A motor starter hangs overhead, and its reset lever is pulled down from the floor with a pole. This sign sits on the flat steel front beside the lever and shows which way to pull. Two 2.5 mm rivets hold it, one 68 mm above the other, on a vertical line 34 mm to the left of the lever's slot. The slot is 3.2 mm wide and 85 mm high, and the sign must stay clear of it. It carries no load, is seen from several metres below, and lives indoors. The yearly need is 1,500.

A sign read from the floor needs a bold outline more than lettering, so the part itself is the arrow: 82.5 mm long and 26.5 mm across the head, about as tall as the slot beside it. Half the head is about 13 mm, which leaves the slot well clear at 34 mm.

It is laser-cut from 0.5 mm aluminium and painted blue. At 1,500 a year a flat outline needs no tool, and the thin sheet lies flat under two rivets.

The lower rivet hole sits in the head, 9.5 mm above the point. There the sloping edges are still 4.3 mm from the hole's centre, enough for a rivet head of 2.2 mm radius. The upper hole is 5 mm from the end of the 12 mm shaft. Both are 2.6 mm for 2.5 mm rivets. Corners are rounded 0.4 mm.

CAD program (build123d, mm):

```python
"""Arrow."""

from build123d import *

LABEL_T = 0.5
LABEL_HOLE = 2.6
ARROW_HOLES = [(0, 9), (0, 77)]


def holes(d, places):
    """Round holes in the sketch at hand."""
    with Locations(*places):
        Circle(d / 2, mode=Mode.SUBTRACT)


def outline(points, r):
    """A polygon with rounded corners in the sketch at hand."""
    with BuildSketch() as shape:
        Polygon(*points, align=None)
        fillet(shape.vertices(), r)
    add(shape.sketch)


with BuildPart() as arrow:
    with BuildSketch():
        outline([(0, -1), (13.5, 27), (6, 27), (6, 82), (-6, 82), (-6, 27), (-13.5, 27)], 0.4)
        holes(LABEL_HOLE, ARROW_HOLES)
    extrude(amount=LABEL_T)

result = arrow.part
```
